Inside a round petrol lighter, a roof must close the tank and carry what stands above it.

Datum: case centre; X toward the button, Y toward the lid, Z across.
- Case inside: flat faces at Z ±4.4, radius 24.8, rim rounded 3.9. Under the hinge a second round, radius 13.4 about X -10, Y 5.5, squares the rim; its edges are rounded 0.4. Seam bands end at Y -1.1 (hinge end) and Y -6.1 (button end).
- Wick tube: 3.6 mm spigot at X 5, shoulder at Y -0.5.
- Catch: foot at Y -5.5, held by a 1.2 mm rivet at X 20.2.
- A bracket stands at Y 1.8, from X -7.7 to -1.3, close to the upper face.
- The open lid's two tails, at Z ±3.6 to 4.3, strike upward with about 120 N each. Their tips slope down at 30 degrees from X -13.8, Y 10.6 to X -12.6, Y 9.9, and end rounded at X -12.4.
- The shut lid's edge lies at Y 13.1. Its ears, at the same Z as the tails, then reach X -14.3 at Y 10.8. From there their edge curves up, hollowed to a 2 mm radius, to X -13.4, Y 12.8, and runs straight to X -12.6, Y 13.3, then level to X -8.8. The deck must stay below the lid's edge, and below and in front of the ears.
- A 0.9 mm slot in the seam, from Y -1.1 to 8.3 at the hinge end, is to be filled.
- Petrol-tight once soldered; 70,000 blows; 30,000 pieces a year.

One pressing does all of this: C260 brass strip, 0.6 mm, tumbled and nickelled. It solders to the case and bends to an inside radius of 0.5 mm.

The floor lies at Y -0.5 under the wick and steps down to -5.5 for the catch. Its ends rest on the bands. Side flanges lap the case walls up to Y 1.8, where the bracket stands. They are lanced from the strip, as relief notches would leak.

Each flange also rises as a leg 3.8 mm wide, with a nose over the lid's tail. The nose's underside slopes 30 degrees to match the tip, so the blow is led into the leg. At its throat the nose is 3.5 mm deep: 120 N on a 1.3 mm arm gives about 130 MPa. The throat is rounded 1.5 mm and the leg's foot 6.5 mm. The solder behind the legs still needs a cycling test.

A 0.8 mm tongue curls up the rim and fills the slot.

The model, in OpenSCAD:

```openscad
/* Deck. Roof of the tank: its ends rest on the seam bands, and a tongue at the hinge end lies in the seam. */

$fn = 96;

CASE_R = 25.4;
CASE_T = 10;
RIM_R = 4.5;
GAP = 0.1;
SHELL_T = 0.6;
INSIDE = CASE_T / 2 - SHELL_T;
SILL = 8.3;
TONGUE_W = 0.8;
HINGE = [-20.8, 11];
TAIL_L = 7;
TAIL_FRONT = 0.4;
STOP_R = 6.8;
STOP_H = 1.9;
STOP_LEG = [9, 12.8];
STOP_SLOPE = 30;  // the slope leads the blow into the stop's leg
THROAT_R = 1.5;
STOP_FOOT_R = 6.5;
SPIGOT_D = 3.6;
DECK_T = 0.6;
DECK_R = 0.5;
DECK_W = 2 * INSIDE - GAP;
DECK_TOP = -0.5;
FRONT_FLOOR = -5.5;
REAR_CORNER = -21.6;
FRONT_STEP = 14.5;
REAR_END = -24.7;
FRONT_END = 24;
LAP_X = [-20.4, 12.6];
LAP_TOP = 1.8;
RIVET_X = 20.2;
RIVET_D = 1.2;
TONGUE_ROOT = -(CASE_R - DECK_T - DECK_R);  // X of the bend's centre, which lies at Y = 0
WICK_X = 5;

ARC_STEPS = 24;
eps = 0.01;


function unit(v) = v / norm(v);

// Arc of radius r that rounds corner p between its neighbours a and b.
function round_corner(a, p, b, r) =
    let (u = unit(a - p), v = unit(b - p),
         half = acos(u * v) / 2,
         out = -unit(u + v), along = unit(v - u),
         centre = p - out * r / sin(half),
         sweep = 90 - half)
    [for (i = [0:ARC_STEPS])
        let (t = sweep * (2 * i / ARC_STEPS - 1))
        centre + r * (out * cos(t) + along * sin(t))];

// Outline through [x, y] or [x, y, r] corners; those with an r are rounded.
function rounded(points) =
    let (n = len(points), xy = [for (p = points) [p[0], p[1]]])
    [for (i = [0:n - 1])
        each len(points[i]) == 2
            ? [xy[i]]
            : round_corner(xy[(i + n - 1) % n], xy[i], xy[(i + 1) % n], points[i][2])];


// Side profile extruded over the width of the deck.
module across(points) {
    translate([0, 0, -DECK_W / 2])
        linear_extrude(DECK_W)
            polygon(rounded(points));
}


// Strip bent down to the front floor, with inside radius DECK_R.
module deck_strip() {
    back = FRONT_STEP - DECK_T / 2;
    front = FRONT_STEP + DECK_T / 2;
    under = DECK_TOP - DECK_T;
    floor_under = FRONT_FLOOR - DECK_T;
    across([
        [REAR_END, DECK_TOP],
        [front, DECK_TOP, DECK_R + DECK_T],
        [front, FRONT_FLOOR, DECK_R],
        [FRONT_END, FRONT_FLOOR],
        [FRONT_END, floor_under],
        [back, floor_under, DECK_R + DECK_T],
        [back, under, DECK_R],
        [REAR_END, under]
    ]);
}


// Rectangle over the width of the deck, with rounded corners.
module plan_plate(x0, x1, r) {
    w = DECK_W / 2;
    polygon(rounded([[x0, -w, r], [x1, -w, r], [x1, w, r], [x0, w, r]]));
}


// The deck seen from above: its ends follow the inside of the rim.
module deck_outline() {
    rotate([90, 0, 0])
        linear_extrude(2 * CASE_R, center = true)
            difference() {
                union() {
                    plan_plate(REAR_END, FRONT_END, RIM_R - SHELL_T);
                    plan_plate(REAR_CORNER, REAR_CORNER + 2.4, 0.3);
                }
                translate([RIVET_X, 0]) circle(d = RIVET_D + GAP);
                translate([WICK_X, 0]) circle(d = SPIGOT_D + GAP);
            }
}


// Web and two cheeks, which lap the inside of a shell, and rise to overhang the lid ear's tail.
module deck_channel() {
    x0 = LAP_X[0];
    x1 = LAP_X[1];
    rear = HINGE[0] + STOP_LEG[0];
    front = HINGE[0] + STOP_LEG[1];
    nose_x = HINGE[0] + STOP_R;
    nose_y = HINGE[1] + (TAIL_L - STOP_R) * tan(STOP_SLOPE) - TAIL_FRONT;
    throat_y = HINGE[1] + (TAIL_L - STOP_LEG[0]) * tan(STOP_SLOPE) - TAIL_FRONT;
    web = DECK_TOP - DECK_T;
    top = HINGE[1] + STOP_H;
    outside = DECK_W / 2;
    inside = outside - DECK_T;

    intersection() {
        across([
            [x0, web],
            [x1, web],
            [x1, LAP_TOP, 0.3],
            [front, LAP_TOP, 0.3],
            [front, top, 0.3],
            [rear - 0.8, top, 0.3],
            [nose_x, HINGE[1] + DECK_T, 0.3],
            [nose_x, nose_y, 0.3],
            [rear, throat_y, THROAT_R],
            [rear, LAP_TOP, STOP_FOOT_R],
            [x0, LAP_TOP, 0.3]
        ]);
        // U section of the channel
        translate([x0 - 1, 0, 0])
            rotate([0, 90, 0])
                linear_extrude(x1 - x0 + 2)
                    polygon(rounded([
                        [-outside, CASE_R],
                        [-outside, web, DECK_R + DECK_T],
                        [outside, web, DECK_R + DECK_T],
                        [outside, CASE_R],
                        [inside, CASE_R],
                        [inside, DECK_TOP, DECK_R],
                        [-inside, DECK_TOP, DECK_R],
                        [-inside, CASE_R]
                    ]));
    }
}


// Point at radius r and an angle in degrees about (x, 0).
function polar(r, angle, x = 0) = [x + r * cos(angle), r * sin(angle)];

// Points at radius r from one angle to another about (x, 0).
function arc(r, from, to, x = 0) =
    [for (i = [0:ARC_STEPS]) polar(r, from + (to - from) * i / ARC_STEPS, x)];


// Bends up from the deck and lies in the slot through the case wall, flush with the outside, up to the sill.
module deck_tongue() {
    inner = CASE_R - DECK_T;
    outer = CASE_R;
    tip = 180 - asin((SILL - GAP) / (CASE_R - DECK_T / 2));
    translate([0, 0, -TONGUE_W / 2])
        linear_extrude(TONGUE_W)
            polygon(concat(
                arc(DECK_R + DECK_T, 270, 180, TONGUE_ROOT),
                arc(outer, 180, tip),
                arc(inner, tip, 180),
                arc(DECK_R, 180, 270, TONGUE_ROOT)
            ));
}


// Room for the channel in the strip; the ends of the strip run eps into the web.
module lap() {
    translate([LAP_X[0] + eps, DECK_TOP - 1, -DECK_W])
        cube([LAP_X[1] - LAP_X[0] - 2 * eps, 2, 2 * DECK_W]);
}


union() {
    intersection() {
        union() {
            difference() {
                deck_strip();
                lap();
            }
            deck_channel();
        }
        deck_outline();
    }
    deck_tongue();
}
```
